- Foot under each motor pod of a 30.5 g quadcopter; it also keeps the motor from dropping in its seat.
- Datum: closed upper end of the pocket in the pod's floor, z up into the pod.
- The pocket is 4.0 mm across and opens downward; the pod's rim, 5.7 mm across outside, is at z = -1.2.
- The floor is 0.9 mm thick, with a 2.0 mm hole.
- The motor's underside is at z = 5.7. It must be pushed upward with about 1 N, also after many warm flights.
- The rim must stay off the ground. Worst landing: a 1.5 m fall, 0.45 J for the whole craft.
- Fitted by hand from below, without glue.
- Number needed: 800,000 a year.

One piece of silicone does both jobs, because it stays springy when warm. In the pocket the foot is 4 mm across; it reaches 2.2 mm below the pocket's upper end, so the rim stands 1 mm off the ground.

A foot 4 mm across all the way down would do that at rest only. With 12.6 mm² of section and 4 MPa, squeezing it by 1 mm takes about 12.6 x 4 x 1 / 2.2 = 23 N, so four feet would take up some 4 x 23 x 1 / 2 = 46 mJ: a tenth of the worst landing's 0.45 J, and a tilted craft comes down on one foot. The rim would strike the ground. So the foot has a sole 6.5 mm across and 1 mm thick under the rim, 0.4 mm wider all round, and the rim lands on silicone.

The sole needn't take up the whole fall. It stops its own pod, about 3 g with motor, guard and propeller: 3 x 9.81 x 1.5 = 44 mJ. The rest of the craft presses on it through the arm, which bends for good at about 50 N (PP at 33 MPa, with a section modulus of 33 mm³, 22 mm from the motor: 33 x 33 / 22). So thin a disc can hardly bulge, which makes it about 1 + 2 x (5.7 / 4)² = 5 times as stiff. Over the pod's 25.5 mm², squeezing it by 0.6 mm takes 25.5 x 4 x 5 x 0.6 / 1 = 306 N and takes up 306 x 0.6 / 2 = 92 mJ, where 44 + 50 x 0.6 = 74 mJ is needed. At least 0.4 mm of silicone stays between rim and ground. That is for a foot that lands flat; a tilted one squeezes the sole's edge harder, so drop tests must also show that the rim doesn't cut it there.

A 2 mm stem passes the floor's hole. Above the floor a barb of 2.7 mm, tapered for entry, holds it in. The stem ends at z = 6.2, so the motor squeezes it by 0.5 mm. With about 2.7 mm² of section, 5.3 mm of free length and 4 MPa of stiffness, that gives 2.7 x 4 x 0.5 / 5.3 = 1 N. The silicone's grade has to be chosen to match.

It is moulded lying on its side, parted through the axis, so the barb is no undercut.

The model, in CadQuery:

```python
"""Foot. z = 0 is its underside, on the ground; the pocket's upper end, the brief's datum, is at z = 2.2 here."""

import cadquery as cq

POD_FLOOR = 3.1
MOTOR_LEN = 15
MOTOR_TOP = 22.5
BRUSH_CAP_SUNK = 0.4
FOOT_D, FOOT_H = 4, 2.2
FOOT_SOLE_D, FOOT_SOLE_H = 6.5, 1.0  # it lies under the pod's rim, 5.7 across, which lands on it
FOOT_STEM_D, FOOT_BARB_D, FOOT_BARB_H = 2.0, 2.7, 1.0
FOOT_TIP_D, FOOT_SQUEEZE = 1.7, 0.5  # its stem presses the motor up against the pod's stops with about 1 N, hot or cold

neck, tip = POD_FLOOR, MOTOR_TOP - MOTOR_LEN + BRUSH_CAP_SUNK + FOOT_SQUEEZE
foot = (
    cq.Workplane("XZ")
    .polyline([
        (0, 0),
        (FOOT_SOLE_D / 2, 0),
        (FOOT_SOLE_D / 2, FOOT_SOLE_H),
        (FOOT_D / 2, FOOT_SOLE_H),
        (FOOT_D / 2, FOOT_H),
        (FOOT_STEM_D / 2, FOOT_H),
        (FOOT_STEM_D / 2, neck),
        (FOOT_BARB_D / 2, neck),
        (FOOT_STEM_D / 2, neck + FOOT_BARB_H),
        (FOOT_TIP_D / 2, tip),
        (0, tip),
    ])
    .close()
    .revolve(360, (0, 0, 0), (0, 1, 0))
    .faces("<Z")
    .edges()
    .fillet(0.5)
)

result = foot
```
